- Steadies an upright nitrogen bottle on the shot unit of a die casting machine. The bottle is held at its top; this part grips it 960 mm lower and ties it to a rail.
- Datum: the bottle's axis. The bottle is 262 mm in diameter.
- The rail is a steel channel whose near face lies 164.5 mm from the axis. Its web is 6 mm thick, with two 11 mm holes, 136 mm to either side of the axis.
- The channel opens away from the bottle and is 45 mm deep. Nothing may stand out of it.
- Load: the bottle weighs about 100 kg with its fittings. Allow its whole weight, 1 kN, as a pull straight away from the rail at the jolts of the shots. The joint at the top takes the other directions.
- It must come off with hand tools when a bottle is changed.
- The hall is hot and damp, with oil about.
- 60 a year.

A U of round bar does this with one piece, because its ends can be threaded and need no welded lugs. Bar of 10 mm passes through the rail's 11 mm holes. The stress is small: 1,000 N on two M10 threads of 58 mm² each is 9 N/mm². Mild steel S235 is therefore enough, and it bends cold.

The bend has a radius of 136 mm at the bar's middle, so its inside is 131 mm and lies on half the bottle's girth. The legs then run straight and 272 mm apart to the holes.

They end 188.5 mm from the bottle's axis, 24 mm past the rail's near face. The web and an M10 nut take 14.4 mm of that, and a thin M10 lock nut 5 mm more. The rest is spare thread, and the ends stay well inside the 45 mm channel.

One nut on each leg is not enough. The bottle stands 33.5 mm clear of the rail, with nothing between them to tighten against: a tight nut would drag the bottle over and bend it at its top joint, and a slack one would shake off. So the first nut is run up by hand until the bar just touches the bottle, and held there with a spanner while the lock nut is tightened against it.

The bar is cut about 804 mm long and threaded while still straight, then bent and painted.

CAD program (build123d, mm):

```python
"""Fast shot strap."""

import math
from build123d import *

FAST = dict(x=3455, d=285, top=1515, base=290, base_t=55, screw=24, bottle=262, y=340, low=315, flange=135, flange_t=72, neck=64, bridge_t=75, grip=75, bite=35, strap=555, side=1, way=44, throat=30, bolts=(45, 56))


def blended(points, radii, closed):
    """Lines through the points, with an arc at each corner that has a radius."""
    marks = []
    for k, (corner, radius) in enumerate(zip(points, radii)):
        if not radius:
            marks.append([corner])
            continue
        back, on = (points[k - 1] - corner).normalized(), (points[(k + 1) % len(points)] - corner).normalized()
        half = math.acos(back.dot(on)) / 2
        reach = radius / math.tan(half)
        marks.append([corner + back * reach, corner + (back + on).normalized() * (radius / math.sin(half) - radius), corner + on * reach])
    edges = []
    for mark, after in zip(marks, marks[1:] + [marks[0] if closed else None]):
        if len(mark) == 3:
            edges.append(Edge.make_three_point_arc(*mark))
        if after and (after[0] - mark[-1]).length > 1e-6:
            edges.append(Edge.make_line(mark[-1], after[0]))
    return Wire(edges)


def bent(points, d, radius, wall=0):
    """Rod or tube, bent through the points."""
    points = [Vector(p) for p in points]
    path = blended(points, [0, *[radius] * (len(points) - 2), 0], False)
    rings = [Wire.make_circle(r, Plane(points[0], z_dir=points[1] - points[0])) for r in (d / 2, d / 2 - wall)]
    sweep(Face(rings[0], rings[1:] if wall else []), path)


def strap_line(bank):
    """Corners, diameter and bend radius of a bottle's strap."""
    r, end = bank["bottle"] / 2 + 5, bank["d"] / 2 + 46
    return [(end, -r, 0), (-r, -r, 0), (-r, r, 0), (end, r, 0)], 10, r


with BuildPart() as strap:
    bent(*strap_line(FAST))

result = strap.part
```
